- Vertical shaft between a gear and a propeller on a small toy drone, needed 400,000 times a year.
- Heights are from the floor.
- Bushes: 2 mm bore, 2 mm long, from z = 38.6 and from z = 54.5. The shaft enters from below with its gear on.
- Gear: plastic, bore 1.97 mm, hub 2.75 mm long. It is slid down from the shaft's top and must end with its underside at z = 35.7.
- Floor below: z = 34.9. At rest the shaft should drop about 0.2 mm onto it.
- Propeller: 2 mm bore from z = 57 to 71. A 1.2 mm screw crosses the axis at z = 65.2. The propeller must not turn on the shaft, and the screw must find its way without searching.
- Burst torque 12 mN m, lift 0.45 N, 7,000 rpm.

At this number a headed wire blank beats turning. Stainless steel needs no plating, which would spoil the fit in the bushes.

The head is 3 mm across and 0.6 mm high, from z = 35.1, and the gear rests on it. Above it a 2 mm knurl runs for 2.5 mm and stops short of the lower bush. The rest is ground to 1.96 mm. That gives 0.04 mm of play in the bushes, and lets the gear's 1.97 mm bore pass freely until it reaches the knurl.

From z = 63 to the top at 67.7 a flat lies 0.7 mm from the axis. It keys the propeller. The flat's lower end is a step on which the hub can seat, and this brings the screw level with the cross hole. For both, the propeller's bore needs a flat to match, 0.73 mm from the axis and from z = 63 up. A plain round bore would slide past the step and leave only the screw to hold it.

That hole is 1.3 mm, drilled from the flat. It leaves 0.33 mm of steel on each side, the shaft's weak spot in a crash.

The part in OpenSCAD (millimetres):

```openscad
// Rotor shaft. Headed and knurled for the gear, ground for the bushes. The propeller seats on the step of the flat,
// which brings its screw in line with the cross hole

$fn = 96;
eps = 0.01;

WALL = 0.9;
POD_BOTTOM = 34;
SHAFT_D = 2;
SHAFT_TOP = 67.7;
SHAFT_PLAY = 0.04;
KNURL_LONG = 2.5;
SHAFT_CHAMFER = 0.25;
SHAFT_HEAD = 3;
SHAFT_HEAD_HIGH = 0.6;
SHAFT_DROP = 0.2;  // with the rotor at rest, the head drops onto the gear cover's floor
SHAFT_Z = POD_BOTTOM + WALL + SHAFT_DROP;
GEAR_SEAT = SHAFT_Z + SHAFT_HEAD_HIGH;
FLAT_AT = 0.7;
FLAT_FROM = 63;
CROSS_HOLE = 1.3;
PROP_SCREW_Z = 65.2;

// A box between two values of x, of y and of z.
module block(x, y, z) {
    translate([x[0], y[0], z[0]])
        cube([x[1] - x[0], y[1] - y[0], z[1] - z[0]]);
}

// A bore for the propeller's screw, between two values of x.
module cross_bore(start, end, d) {
    translate([start, 0, PROP_SCREW_Z])
        rotate([0, 90, 0])
            cylinder(d = d, h = end - start);
}

r = (SHAFT_D - SHAFT_PLAY) / 2;
head = SHAFT_HEAD / 2;
knurl_end = GEAR_SEAT + KNURL_LONG;

module shaft() {
    difference() {
        rotate_extrude()
            polygon([
                [0, SHAFT_Z],
                [head - SHAFT_CHAMFER, SHAFT_Z],
                [head, SHAFT_Z + SHAFT_CHAMFER],
                [head, GEAR_SEAT],
                [SHAFT_D / 2, GEAR_SEAT],
                [SHAFT_D / 2, knurl_end],
                [r, knurl_end],
                [r, SHAFT_TOP - SHAFT_CHAMFER],
                [r - SHAFT_CHAMFER, SHAFT_TOP],
                [0, SHAFT_TOP]
            ]);
        block([-SHAFT_D, -FLAT_AT], [-SHAFT_D, SHAFT_D], [FLAT_FROM, SHAFT_TOP + eps]);
        cross_bore(-SHAFT_D, SHAFT_D, CROSS_HOLE);
    }
}

shaft();
```
